Between the folding joint and the motor of a crop-spraying drone, this piece carries one rotor and passes two 4.5 mm leads and one of 3 mm. With distances from its inner end, a fitting with a 40.1 mm bore takes the first 34 mm and has three M3 screws at 5 mm, on both sides and on top, whose tips must lock it; the motor's 40 mm clamp holds it from 194 mm to a cast wall, which stands at 249.5 mm at the tube's mid-height and leans in by 2 degrees to 248.8 mm at its underside, with an M4 locating screw from below at 235 mm. The rotor's axis stands at 299 mm and lifts 150 N at most, the air is wet with spray, and the yearly need is 2,000.

The fitting and the clamp settle the outside at 40 mm, which leaves the material and the wall to choose. The most heavily bent free section is at the fitting's mouth: 150 N x 0.265 m = 40 N m. A 1.2 mm wall has a modulus of 1,378 mm³, so the stress is 29 MPa, and the rotor rises by only about 0.5 mm through the tube's bending. Plain 6061-T6 tube does that cheaply; carbon would cost more for strength that isn't needed.

It is 248 mm long, which is 1.5 mm short of the wall at the motor at mid-height. Down to the tube's underside the wall leans in by 19 mm x tan 2° = 0.66 mm, which leaves 0.8 mm there. A 249 mm tube would clear the wall at mid-height only: at its underside it would be 0.16 mm too long and hold the clamp off its place. Three 3.2 mm holes take the fitting's screw tips, and one of 4.1 mm underneath takes the locating screw, which keeps the rotor upright. The 37.6 mm bore leaves ample room for the leads and their slack. The tube is anodised against the spray.

The part in build123d (millimetres):

```python
"""Outer tube. X runs outward from the aircraft's centre, so the tube's inner end lies at x = 373; z points up."""

from build123d import *

ROTOR_R = 672
TUBE_D, TUBE_WALL = 40, 1.2
BUTT = 355  # where the two fittings meet; their own x counts from here
OUTER_FLOOR = 18
OUTER_SCREW_X = 23
FITTING_SCREW, FITTING_SCREW_ANGLES, PEG_PLAY = 3, (0, 90, 180), 0.2
BULKHEAD_X = -49.5
MOTOR_PEG_X = -64
MOTOR_PEG_HOLE = 4.1
OVER = Rot(180, 0, 0)
FITTING_SCREWS = [Rot(a - 90, 0, 0) for a in FITTING_SCREW_ANGLES]
TUBE_START, TUBE_END = BUTT + OUTER_FLOOR, ROTOR_R + BULKHEAD_X - 1.5  # the motor's wall leans in by 0.66 at the tube's underside


def dimples(x):
    """The holes in a tube that the points of a fitting's three screws enter."""
    return [Pos(x, 0, 0) * turn * Pos(0, 0, TUBE_D / 2) for turn in FITTING_SCREWS]


TUBE_PEG = Pos(ROTOR_R + MOTOR_PEG_X, 0, -TUBE_D / 2) * OVER

with BuildPart() as tube:
    with BuildSketch(Plane.YZ.offset(TUBE_START)):
        Circle(TUBE_D / 2)
        Circle(TUBE_D / 2 - TUBE_WALL, mode=Mode.SUBTRACT)
    extrude(amount=TUBE_END - TUBE_START)
    with Locations(dimples(BUTT + OUTER_SCREW_X)):
        Cylinder((FITTING_SCREW + PEG_PLAY) / 2, 8, mode=Mode.SUBTRACT)
    with Locations(TUBE_PEG):
        Cylinder(MOTOR_PEG_HOLE / 2, 8, mode=Mode.SUBTRACT)

result = tube.part
```
